Behind a small hatch at the back of a delivery robot, staff find the main switch, a charging socket and two emergency pull knobs. One bracket must carry them all, 3,000 a year. In mm, x points forward, y left, z up from the floor. It is screwed to the rear panel's outer face, x -186, which has M4 nuts at y ±57, z 337 and 373. The hatch holds by two magnets that end at x -250, y ±28, z 355, and its inner face is near x -270. The switch, whose body is 19 × 12.7 mm, snaps into a cut-out at y 0, z 370. The socket needs a 16 mm hole at y 0, z 342, and the knobs 16 mm holes at y ±25, z 335. A knob stands 14 mm proud and pulls out 10 mm more. Bodies and cables need free depth behind. Straight behind each knob the panel has a 16 mm hole for the knob's cables.

The magnets must find steel at x -250, so the bracket's face lies there and is itself the hatch's keeper. I make it from 2 mm galvanised sheet, cut and bent to a hat with four bends. The face stands 64 mm off the panel, which leaves room for the knob bodies, and for switch and socket with the bends of their wires. The knobs' cables run straight on through the panel.

The face is 90 mm wide and 63 mm high. Its feet reach out to y ±65, so the four screws can be driven from behind the robot, past the hat's sides. The round holes are 16.2 mm, and almost 10 mm of metal stays between the socket's hole and each knob's.

This depth also gives a useful warning. A knob at rest ends 6 mm short of the hatch, but a pulled one stands in its way. The hatch cannot be closed while a release is still drawn.

The part in OpenSCAD (millimetres):

```openscad
// Service bracket.

$fn = 96;

SHEET_T = 2;
FRAME_REAR = -184;
SERVICE_X = -250;
RELEASE_Y = 25;
RELEASE_Z = 335;
SERVICE_Z = [322, 385];
SERVICE_HALF = 45;
SERVICE_SCREWS = [for (y = [-57, 57], z = [337, 373]) [y, z]];
MAIN_SWITCH_Z = 370;
SOCKET_Z = 342;

PANEL_BACK = FRAME_REAR - SHEET_T;
back = PANEL_BACK;
foot = SERVICE_SCREWS[3][0] + 8;
margin = 10;

module block(x0, x1, y0, y1, z0, z1) {
    translate([x0, y0, z0])
        cube([x1 - x0, y1 - y0, z1 - z0]);
}

// The space behind the sheet, with its bends rounded.
module inside() {
    offset(r = -2 * SHEET_T) offset(delta = 2 * SHEET_T)
        offset(r = SHEET_T) offset(delta = -SHEET_T)
            union() {
                translate([SERVICE_X + SHEET_T, -SERVICE_HALF + SHEET_T])
                    square([back - SERVICE_X + margin, 2 * (SERVICE_HALF - SHEET_T)]);
                translate([back, -foot - margin])
                    square([2 * margin, 2 * (foot + margin)]);
            }
}

// The section of the bent strip.
module strip() {
    intersection() {
        difference() {
            offset(delta = SHEET_T) inside();
            inside();
        }
        translate([SERVICE_X - margin, -foot])
            square([back - SERVICE_X + 2 * margin, 2 * foot]);
    }
}

// Holes along x through a wall.
module holes(d, points, reach = 4.5) {
    for (p = points)
        translate(p)
            rotate([0, 90, 0])
                cylinder(d = d, h = 2 * reach, center = true);
}

module bracket() {
    difference() {
        translate([0, 0, SERVICE_Z[0]])
            linear_extrude(height = SERVICE_Z[1] - SERVICE_Z[0])
                strip();
        block(SERVICE_X - 1, SERVICE_X + 3, -9.6, 9.6, MAIN_SWITCH_Z - 6.45, MAIN_SWITCH_Z + 6.45);  // for a 19 x 12.7 rocker switch
        holes(16.2, [[SERVICE_X, 0, SOCKET_Z]]);  // for a GX16 socket
        holes(16.2, [for (side = [-1, 1]) [SERVICE_X, side * RELEASE_Y, RELEASE_Z]]);
        holes(4.5, [for (s = SERVICE_SCREWS) [back, s[0], s[1]]]);
    }
}

bracket();
```
